We need the hub of a small brick-built quadcopter, 50,000 a year, for indoor use. Datum: its middle, underside at z = 0.

Bricks have 8 mm pitch, 4.8 mm seats, studs 4.85 mm across and 3 mm high, and 4 mm layers. An electronics box presses in from below with studs at (±12, ±16). Four-stud wall plates sit on top along y = ±16.

Four arms start at corner studs (±28, ±16) and point outward at 60° to the x axis. A plate above and one below grip each arm; the frame fills their stud places at 0 and 8 mm along it. A motor pod's tab begins at 12.1 mm.

A battery, 44.5 (x) x 23.6 x 7.6 mm, drops into the middle, its underside at z = 0.4. It needs 3.7 mm spare in x for a foam buffer.

Each leg pushes up with up to 8.4 N at x = ±34 when a thumb presses the roof at x = -4. Each motor lifts 0.36 N, 33.6 mm along its arm.

The box, walls, arms and battery all meet here, so the frame is a ring of 8 x 5 studs with a stub at each corner. It is injection moulded in ABS, which is stiff and holds the stud fit.

The window is 48.2 x 24.2 mm at its foot. That gives the battery 0.3 mm on each side and the 3.7 mm for its buffer. The stubs end 11.9 mm along the arm, 0.2 mm short of the pod's tab.

The rails are 7.8 mm wide and 4 mm high. A 4.8 mm channel underneath leaves 1.5 mm side walls and a 0.95 mm deck, and 3.13 mm pins between the seats guide the studs. All 26 studs are cored to keep their walls thin.

The thumb bends a long rail with 8.4 N × 30 mm = 252 N·mm. On a section modulus of about 9.7 mm³ that is 26 MPa, against some 40 MPa at yield.

The part in build123d (millimetres):

```python
"""Centre frame."""

import math
from build123d import *

PITCH = 8
BRICK_PLAY = 0.2
BRICK_W = PITCH - BRICK_PLAY
PLATE_H = 4
SEAT = 4.8
STUD_D = SEAT + 0.05  # studs and seats are held to 0.02, as on all such bricks
STUD_H = 3
STUD_GRIP_H, STUD_TIP_D = 1.4, SEAT - 0.1  # only the stud's foot grips, near the mouth of the seat, where the side walls spring
STUD_PLAY = 0.02  # pins and end walls guide the stud and don't grip it
STUD_CORE_D = 2.6
DECK = 0.95  # the wall under the studs
PIN_D = PITCH - STUD_D - STUD_PLAY  # pins between the seats
PIN_CORE_D = 1.2
DIMPLE_D, DIMPLE_H = 1.8, 0.1  # four studs carry a dimple for a gate
LEAD_IN, ROOT_R = 0.3, 0.3
DRAFT, ROUND_DRAFT = 0.6, 1  # on flat and on round walls
LEAN, ROUND_LEAN = (math.tan(math.radians(angle)) for angle in (DRAFT, ROUND_DRAFT))
FRAME_COLUMNS, FRAME_ROWS = 8, 5
CORNER_X, CORNER_Y = (FRAME_COLUMNS - 1) * PITCH / 2, (FRAME_ROWS - 1) * PITCH / 2
ARM_ANGLE = 60
CORNERS = {"front left": (-1, -1), "front right": (1, -1), "rear right": (1, 1), "rear left": (-1, 1)}
BOX_WALL = 1
DOWN = (Align.CENTER, Align.CENTER, Align.MAX)


def polar(radius, angle):
    return radius * math.cos(math.radians(angle)), radius * math.sin(math.radians(angle))


def row(count):
    """The places of a centred row of studs."""
    return spaced(count, PITCH)


def spaced(count, pitch):
    return [(k - (count - 1) / 2) * pitch for k in range(count)]


def on_arm(corner, along, z=0, turn=0):
    """A place on an arm, measured from the frame's corner stud, with x pointing outward."""
    (sx, sy), (dx, dy) = corner, polar(1, ARM_ANGLE)
    return Location((sx * (CORNER_X + along * dx), sy * (CORNER_Y + along * dy), z), (0, 0, math.degrees(math.atan2(sy * dy, sx * dx)) + turn))


def turned(profile):
    """A solid of revolution about z from (radius, height) points."""
    with BuildPart() as body:
        with BuildSketch(Plane.XZ):
            Polygon(*profile, align=None)
        revolve(axis=Axis.Z)
    return body.part


def post(diameter, foot, tip):
    """A drafted round post or core pin, with the given diameter at its tip."""
    return turned([(0, foot), (diameter / 2 + abs(tip - foot) * ROUND_LEAN, foot), (diameter / 2, tip), (0, tip)])


def stud():
    with BuildPart() as body:
        add(turned([(0, 0), (STUD_D / 2, 0), (STUD_D / 2, STUD_GRIP_H), (STUD_TIP_D / 2, STUD_H), (0, STUD_H)]))
        fillet(body.edges().group_by(Axis.Z)[-1], LEAD_IN)
    return body.part


def add_studs(places, z, dimples=()):
    """Studs on a deck at height z, each cored from below; some carry a dimple for the gate."""
    with Locations(*[(x, y, z) for x, y in places]):
        add(stud())
        add(post(STUD_CORE_D, -BOX_WALL, STUD_H - 1.1), mode=Mode.SUBTRACT)
    if dimples:
        with Locations(*[(x, y, z + STUD_H) for x, y in dimples]):
            Cylinder(DIMPLE_D / 2, DIMPLE_H, align=DOWN, mode=Mode.SUBTRACT)


def seat_room(channel, pins, root):
    """The room under a plate: a channel as wide as the seat, with pins between the studs."""
    with BuildPart() as room:
        with BuildSketch():
            add(channel)
            with Locations(*pins):
                Circle(PIN_D / 2, mode=Mode.SUBTRACT)
        extrude(amount=PLATE_H - DECK)
        if root:
            fillet(room.edges().group_by(Axis.Z)[-1], root)
    return room.part


def cut_seats(part, channel, pins, root=ROOT_R):
    """Hollows a plate from below, with a lead-in round the mouth and a core in each pin."""
    add(seat_room(channel, pins, root), mode=Mode.SUBTRACT)
    chamfer(part.edges(Select.LAST).group_by(Axis.Z)[0], LEAD_IN)
    with Locations(*pins):
        add(post(PIN_CORE_D, 0, PLATE_H - DECK), mode=Mode.SUBTRACT)


FRAME_GATE = (row(FRAME_COLUMNS)[1], -CORNER_Y)

stubs = lambda along: [on_arm(corner, along) for corner in CORNERS.values()]
places = lambda along: [(stub.position.X, stub.position.Y) for stub in stubs(along)]
studs = [(x, y) for x in row(FRAME_COLUMNS) for y in row(FRAME_ROWS) if abs(x) == CORNER_X or abs(y) == CORNER_Y]
pins = [(x, y) for x in row(FRAME_COLUMNS - 1) for y in (-CORNER_Y, CORNER_Y)] + [(x, y) for x in (-CORNER_X, CORNER_X) for y in row(FRAME_ROWS - 1)]
with BuildSketch() as channel:
    Rectangle(2 * CORNER_X + SEAT, 2 * CORNER_Y + SEAT)
    Rectangle(2 * CORNER_X - SEAT, 2 * CORNER_Y - SEAT, mode=Mode.SUBTRACT)
    with Locations(*stubs(0)):
        Rectangle(PITCH + (STUD_D + STUD_PLAY) / 2, SEAT, align=(Align.MIN, Align.CENTER))
with BuildPart() as part:
    with BuildSketch():
        Rectangle(2 * CORNER_X + BRICK_W, 2 * CORNER_Y + BRICK_W)
    extrude(amount=PLATE_H, taper=DRAFT)
    with BuildSketch():
        with Locations(*stubs(0)):
            Rectangle(PITCH + BRICK_W / 2, BRICK_W, align=(Align.MIN, Align.CENTER))
    extrude(amount=PLATE_H, taper=DRAFT)
    # the window is the battery's bay
    with BuildSketch():
        Rectangle(2 * CORNER_X - BRICK_W, 2 * CORNER_Y - BRICK_W)
    extrude(amount=PLATE_H, taper=-DRAFT, mode=Mode.SUBTRACT)
    cut_seats(part, channel.sketch, pins + places(PITCH / 2))
    add_studs(studs + places(PITCH), PLATE_H, [(sx * FRAME_GATE[0], sy * FRAME_GATE[1]) for sx, sy in CORNERS.values()])

result = part.part
```
